This is the outer link of a palletizing arm. Measure x from the elbow axis; all three axes are parallel.

- Elbow, x = 0: two 32008 X bearings back to back, with 50 × 72 × 7 seals, between ears 115 mm apart.
- Wrist, x = 850: two 32006 X, with 40 × 62 × 7 seals, also between ears 115 mm apart. It carries 70 kg.
- Tail, x = −260: a pin, 40 mm across in this link, through a rod's eye 36 mm wide; ±36 kN, at most 4,000 N m about the elbow.

Rubber buffers, 50 mm across, stop the link from below: one at x = 400 (10 kN) and two at x = −215, 30 mm to either side of the middle (19 kN together). One side takes a 26 mm clamp for two cables (x = 230), an M6 earth screw (275) and two conduit holders (390 and 540; M4, 40 apart). The cables leave at the wrist's middle, plugs on. Keep it light, and over the last 250 mm keep the top within 50 mm of the axis line, to clear a motor. 150 a year.

Weight counts here and the cables want a hollow inside, so this is a sand casting in A356, heat-treated to T6, with one core and 8 mm walls.

The box is about 100 mm wide. It is 140 mm deep just beyond the elbow, where peak torque bends it most: 3.8 kN m over a section modulus of 125 cm³ gives about 30 MPa. It tapers to 92 mm at the nose, which keeps the back low for the motor.

Both hubs are 108 mm wide and leave 3.5 mm to each ear. They are bored in steps from each side for outer seal, bearing cup, cage room and inner seal. The tail is a fork with a 44 mm gap, 4 mm clear of the rod's eye on each side at the pin's height and, with the draft, 3 mm at the eye's rim.

A 36 mm window in the nose is open at the top, so plugs pass. The belly is 18 mm thick where the buffer strikes. Bosses on the near side take the cable clamp, earth screw and conduit holders.

The part in FreeCAD (millimetres):

```python
"""Forearm."""

import math
import FreeCAD as App
import Part
from FreeCAD import Vector

FAR = (0, 1, 0)
NEAR = (0, -1, 0)


class Holes:
    """Like holes that start at spots on a face that looks along out. A tapped hole's depth is its thread's."""

    def __init__(self, name, kind, spots, out, d, depth, lead=0):
        self.name = name
        self.kind = kind  # drill, tap, mill, seat (milled to fit), bore (boring head), line (bored through with its twin)
        self.spots = spots
        self.out = out
        self.d = d
        self.depth = depth
        self.lead = lead


class Pivot:
    """Catalogue sizes of a pivot's tapered roller bearings and seals."""

    def __init__(self, seat, width, land, inner_seal, recess, cage_d, cage):
        self.seat = seat
        self.width = width
        self.land = land
        self.inner_seal = inner_seal
        self.recess = recess  # in the fork's ears; also the outer seal's diameter
        self.cage_d = cage_d  # the diameter and depth of the room for the cage, which stands out past the cone's small face
        self.cage = cage


def polar(r, angle):
    return r * math.cos(math.radians(angle)), r * math.sin(math.radians(angle))


def ring_y(circle, count, y, first=0.0, x=0.0, z=0.0):
    """Spots on a pitch circle about an axis along y."""
    return [(x + u, y, z + v) for u, v in (polar(circle / 2, first + 360 * k / count) for k in range(count))]


COARSE = {3: 0.5, 4: 0.7, 5: 0.8, 6: 1, 8: 1.25, 10: 1.5, 12: 1.75, 16: 2}
DRAFT = 1.2
FOREARM = 850
CRANK = 260
WRIST_PIVOT = Pivot(seat=55, width=17, land=40, inner_seal=47, recess=62, cage_d=48.5, cage=3)  # 32006 X, KM6
ELBOW_PIVOT = Pivot(seat=68, width=19, land=50, inner_seal=58, recess=72, cage_d=61, cage=4)  # 32008 X, KM8: load centres 84 apart, 29 kN each at the waist's peak torque, C0 71 kN
HUB_HALF = 54
SEAL_WIDTH, INNER_SEAL, CUP_PRESS = 7, 4, 0.05
LAND_END = HUB_HALF - SEAL_WIDTH - 1
WINDOW_HALF = 18
ELBOW_CORE_HALF = 16
CLEVIS_HALF, CLEVIS_FLOOR, CLEVIS_R, CLEVIS_ROOT = 22, 42, 46, -64  # the forearm's tail holds its pin in two cheeks
WRIST_CLAMP = (26, 16)
HOLDER_FEET = 20
FORE_UNDER = 62
FOLD_PAD = 400
TAIL_UNDER = 44


def fork_holes(x, p, outside, floor, inside):
    """A fork's two ears: recesses, shaft bore, and the threads for the shaft's flange."""
    holes = []
    for side, out in ((1, FAR), (-1, NEAR)):
        holes.append(Holes("ear recess", "seat", [(x, side * outside, 0)], out, p.recess, outside - floor, 0.5))
        holes.append(Holes("shaft bore", "line", [(x, side * floor, 0)], out, p.land, floor - inside + 2.5, 0.5))
    return holes + [Holes("shaft screws", "tap", ring_y((p.land + p.recess) / 2, 6, floor, 0, x), FAR, 5, 12)]


def hub_holes(x, p, core_half):
    """One of the forearm's hubs, stepped from each side for outer seal, cup, cage and inner seal."""
    shoulder, lip = LAND_END - p.width, LAND_END - p.width - p.cage - INNER_SEAL
    steps = [("seal seat", "seat", p.recess, HUB_HALF, SEAL_WIDTH, 0.5),
             ("cup seat", "bore", p.seat - CUP_PRESS, HUB_HALF - SEAL_WIDTH, p.width + 1, 0.6),
             ("cage room", "seat", p.cage_d, shoulder, p.cage, 0.3),
             ("inner seal seat", "seat", p.inner_seal, shoulder - p.cage, INNER_SEAL, 0.4),
             ("spacer way", "mill", p.land + 1.5, lip, lip - core_half + 1.5, 0)]
    return [Holes(name, kind, [(x, out[1] * y, 0)], out, d, depth, lead)
            for out in (FAR, NEAR) for name, kind, d, y, depth, lead in steps]


def tooling_holes(rows, stations):
    """Pairs of holes through both side walls of a link: they hold it on the mill."""
    nearest = lambda x: min(rows, key=lambda row: abs(row[0] - x))
    return [Holes("tooling holes", "drill", [(x, nearest(x)[k] + 2 * out[1], v) for x, z in stations for v in (-z, z)], out, 6.6, 22)
            for k, out in ((2, FAR), (1, NEAR))]


NOSE_R, PAD_R, FORE_TOP = 56, 46, 36  # the low back lets the wrist motor pass when the forearm is tucked under
FORE_ROWS = [(-CRANK, -50, 50, -TAIL_UNDER, 34, 6), (-180, -50, 50, -TAIL_UNDER, 48, 6), (0, -50, 50, -FORE_UNDER, 76, 12),
             (140, -50, 50, -FORE_UNDER, 78, 12), (600, -50, 50, -FORE_UNDER, FORE_TOP, 8), (FOREARM, -49, 49, -NOSE_R, FORE_TOP, 6)]
FORE_WALL, FORE_WAY, FORE_EARTH, FORE_HOLDERS = 8, 230, 275, (390, 540)
FORE_BOSSES = [(FORE_WAY, 21), (FORE_EARTH, 13), *((x, 28) for x in FORE_HOLDERS)]
FORE_HOLES = [*hub_holes(0, ELBOW_PIVOT, ELBOW_CORE_HALF), *hub_holes(FOREARM, WRIST_PIVOT, WINDOW_HALF),
              *fork_holes(-CRANK, WRIST_PIVOT, HUB_HALF, CLEVIS_FLOOR, CLEVIS_HALF),
              Holes("cable clamp seat", "seat", [(FORE_WAY, -HUB_HALF, 0)], NEAR, WRIST_CLAMP[0], 15, 0.5),
              Holes("earth screw", "tap", [(FORE_EARTH, -HUB_HALF, 0)], NEAR, 6, 15),
              Holes("holder screws", "tap", [(x, -HUB_HALF, z) for x in FORE_HOLDERS for z in (-HOLDER_FEET, HOLDER_FEET)], NEAR, 4, 15)]
FORE_TOOLING = tooling_holes(FORE_ROWS, [(100, 40), (660, 20)])


def turned(section, spot, out):
    """A half section of (diameter, height) points, turned about the axis through spot along out."""
    points = [spot + Vector(d / 2, 0, 0) + out * z for d, z in section]
    return Part.Face(Part.makePolygon(points + points[:1])).revolve(spot, out, 360)


def tap_drill(holes):
    """Core diameter and drilled depth of tapped holes."""
    pitch = COARSE[holes.d]
    return round(holes.d - pitch + 0.001, 1), holes.depth + 2 * pitch


def cut_holes(part, table):
    """Cuts a table of holes into a part."""
    for holes in table:
        d, deep = holes.d, holes.depth
        section = [(0, 0), (d + 2 * holes.lead, 0), *([(d, -holes.lead)] if holes.lead else []), (d, -deep)]
        if holes.kind == "tap":
            d, deep = tap_drill(holes)
            section += [(d, -holes.depth), (d, -deep)]
        point = d / 2 * math.tan(math.radians(20)) if holes.kind in ("drill", "tap") else 0
        section.append((0, -deep - point))
        for spot in holes.spots:
            part = part.cut(turned(section, Vector(*spot), Vector(*holes.out)))
    return part


def oblong(x0, x1, y0, y1, r, z=0.0):
    """The outline of a rectangle with round corners."""
    rounds = [(x0 + r, y0 + r, 180), (x1 - r, y0 + r, 270), (x1 - r, y1 - r, 0), (x0 + r, y1 - r, 90)]
    rim = lambda x, y, angle: Vector(x, y, z) + Vector(*polar(r, angle), 0)
    edges = []
    for k, (x, y, angle) in enumerate(rounds):
        edges += [Part.makeCircle(r, Vector(x, y, z), Vector(0, 0, 1), angle, angle + 90),
                  Part.makeLine(rim(x, y, angle + 90), rim(*rounds[(k + 1) % 4]))]
    return Part.Wire(edges)


def drafted(x0, x1, y0, y1, r, height):
    """An oblong body that draws from the sand one way from the parting plane."""
    lean = abs(height) * math.tan(math.radians(DRAFT))
    return Part.makeLoft([oblong(x0, x1, y0, y1, r),
                          oblong(x0 + lean, x1 - lean, y0 + lean, y1 - lean, r - lean, height)], True, True)


def barrel(x, r, y0, y1):
    """A boss along y on the parting plane z = 0."""
    return Part.makeCylinder(r, y1 - y0, Vector(x, y0, 0), Vector(*FAR))


def box_section(x, y0, y1, z0, z1, r):
    """A rounded box section across x whose sides lean in from the parting z = 0."""
    lean = math.radians(DRAFT)
    edges = []
    end = None
    for y, z, u, v in ((y1, z1, 1, 1), (y0, z1, -1, 1), (y0, z0, -1, -1), (y1, z0, 1, -1)):
        centre = Vector(x, y - u * ((abs(z) - r) * math.tan(lean) + r / math.cos(lean)), z - v * r)
        arc = [centre + Vector(0, u * math.cos(a), v * math.sin(a)) * r for a in (lean, math.pi / 4, math.pi / 2)]
        if u == v:
            edges += [Part.makeLine(Vector(x, y, 0), arc[0]), Part.Arc(*arc).toShape()]
            end = arc[2]
        else:
            edges += [Part.makeLine(end, arc[2]), Part.Arc(*arc[::-1]).toShape(), Part.makeLine(arc[0], Vector(x, y, 0))]
    return Part.Wire(edges)


def row_at(rows, x):
    """The row at x, on curves that pass through the given rows and never overshoot them."""
    rates = [[(v - u) / (b[0] - a[0]) for u, v in zip(a, b)] for a, b in zip(rows, rows[1:])]
    slopes = [rates[0], *([2 * p * q / (p + q) if p * q > 0 else 0 for p, q in zip(a, b)] for a, b in zip(rates, rates[1:])), rates[-1]]
    k = max(i for i in range(len(rows) - 1) if rows[i][0] <= x)
    h = rows[k + 1][0] - rows[k][0]
    t = (x - rows[k][0]) / h
    return [(1 + 2 * t) * (1 - t) ** 2 * a + t * (1 - t) ** 2 * h * p + t * t * (3 - 2 * t) * b + t * t * (t - 1) * h * q
            for a, b, p, q in zip(rows[k], rows[k + 1], slopes[k], slopes[k + 1])]


def beam(rows, start, end, wall=0.0):
    """A link lofted through its rows from start to end; with wall, the room inside it."""
    count = round((end - start) / 40)
    even = [row_at(rows, start + (end - start) * k / count) for k in range(count + 1)]
    sections = [box_section(x, y0 + wall, y1 - wall, z0 + wall, z1 - wall, max(r - wall, 5)) for x, y0, y1, z0, z1, r in even]
    return Part.makeLoft(sections, True, False, False, 8)


def channel(x0, x1, half, z0, z1):
    """A straight core along x with drafted sides and rounded rims."""
    return Part.Face(box_section(x0, -half, half, z0, z1, 5)).extrude(Vector(x1 - x0, 0, 0))


def forearm_outside():
    # the pad runs on over the nose's lower quarter, and ends in a step
    outline = [polar(PAD_R - 1, -112), polar(NOSE_R + 4, -72), (70, -70), (70, 0), (0, 0)]
    points = [Vector(FOREARM + x, -HUB_HALF - 5, z) for x, z in outline]
    sector = Part.Face(Part.makePolygon(points + points[:1])).extrude(Vector(0, 2 * HUB_HALF + 10, 0))
    quarter = Part.makeCylinder(NOSE_R + 0.4, 2 * HUB_HALF, Vector(FOREARM, HUB_HALF, 0), Vector(*NEAR)).common(sector)

    below = Part.makeBox(20, 200, 100, Vector(FOREARM - 10, -100, -120))
    under = Part.Face(box_section(*FORE_ROWS[-1])).common(below).Faces[0]

    part = beam(FORE_ROWS, -CRANK, FOREARM)
    part = part.fuse(under.revolve(Vector(FOREARM, 0, 0), Vector(*NEAR), 90))
    for x, r in ((-CRANK, CLEVIS_R), (0, PAD_R), (FOREARM, PAD_R)):
        part = part.fuse(barrel(x, r, -HUB_HALF, HUB_HALF))
    part = part.fuse(quarter)
    for x, r in FORE_BOSSES:
        part = part.fuse(barrel(x, r, -HUB_HALF, -30))
    return part.removeSplitter()


def forearm_cores():
    # the belly is thick where it meets its buffer
    pad = Part.Face(oblong(FOLD_PAD - 40, FOLD_PAD + 40, -70, 18 - FORE_UNDER, 8))
    pad.rotate(Vector(0, 0, 0), Vector(1, 0, 0), 90)
    pad.translate(Vector(0, -HUB_HALF, 0))
    room = beam(FORE_ROWS, 52, FOREARM - 48, FORE_WALL).cut(pad.extrude(Vector(0, 2 * HUB_HALF, 0)))

    # cable window in the nose, open at the top for the plugs
    window = drafted(FOREARM - 70, FOREARM + 130, -WINDOW_HALF, WINDOW_HALF, 7, 70)
    lower = Part.makeBox(220, 100, 50, Vector(FOREARM - 80, -50, -50))
    window_floor = channel(FOREARM - 70, FOREARM + 130, WINDOW_HALF, -34, 70).common(lower)

    elbow = channel(CLEVIS_ROOT - 30, 70, ELBOW_CORE_HALF, -44, 56)
    clevis = [drafted(-CRANK - 80, CLEVIS_ROOT, -CLEVIS_HALF, CLEVIS_HALF, 10, height) for height in (95, -85)]
    return [room, window, window_floor, elbow, *clevis]


part = forearm_outside()
for core in forearm_cores():
    part = part.cut(core)
part = cut_holes(part.removeSplitter(), FORE_TOOLING + FORE_HOLES)

result = part.removeSplitter()
Part.show(result)
```
